A drone's rotor arm swings sideways for transport about this upright part, which is both axle and bearing. It passes through 8 mm bores in a nylon fork and in the 24 mm high knuckle between the fork's lugs; the lugs are 8 mm thick and the fork measures 40.4 mm over its outside faces. In flight a separate lock carries the thrust, but with the lock open this part alone holds up the arm, about 1.5 kg with its centre 450 mm away; it lives in pesticide spray, must come out upwards when an arm is changed with hand tools, and is needed 6,000 times a year.

With the lock open, the arm's weight tilts the fork by 1.5 × 9.81 × 0.45 = 6.6 N m. The lugs' middles lie 32.4 mm apart, so each presses with about 200 N, or 3 MPa on an 8 mm long nylon bore; at the ends of the knuckle's bore it is up to 6 × 6,600 / (8 × 24²) = 9 MPa. That is mild for a hand-turned joint and needs no bushes.

I turn the pin from stainless 303, which machines freely and needs no coating that the bores could rub off. Its shank is 7.95 mm, for a sliding fit. A 12 mm head, 2 mm thick, rests on the upper lug, so the pin cannot drop through. Below the lower lug a 6 mm groove takes a standard E-clip, which a workshop can push off with a screwdriver. The groove starts 40.75 mm under the head and leaves 0.35 mm of float, so the clip never pinches the fork. A chamfered tip finds the three bores in turn.

The model, in build123d:

```python
"""Fold pin."""

from functools import cache
from build123d import *

KNUCKLE_H = 24
LUG_T = 8
PIN_D = 8
PIN_FLOAT = 0.35
FORK_H = KNUCKLE_H + 0.4 + 2 * LUG_T


def turned(profile, mode=Mode.ADD):
    """Revolves a profile of (radius, z) about Z."""
    with BuildSketch(Plane.XZ) as section:
        Polygon(*profile, align=None)
    revolve(section.sketch, Axis.Z, mode=mode)


CLIP_GROOVE, CLIP_T = 6, 0.7  # DIN 6799, size 6
PIN_R, PIN_HEAD_R, GROOVE_TOP = PIN_D / 2 - 0.025, 6, -FORK_H - PIN_FLOAT
GROOVE_END = GROOVE_TOP - CLIP_T - 0.05
PIN_PROFILE = [(0, 2), (PIN_HEAD_R - 0.5, 2), (PIN_HEAD_R, 1.5), (PIN_HEAD_R, 0), (PIN_R, 0), (PIN_R, GROOVE_TOP), (CLIP_GROOVE / 2, GROOVE_TOP), (CLIP_GROOVE / 2, GROOVE_END),
               (PIN_R, GROOVE_END), (PIN_R, -FORK_H - 2.5), (PIN_R - 0.5, -FORK_H - 3), (0, -FORK_H - 3)]


@cache
def make_fold_pin():
    with BuildPart() as pin:
        turned(PIN_PROFILE)
    return pin.part


result = make_fold_pin()
```
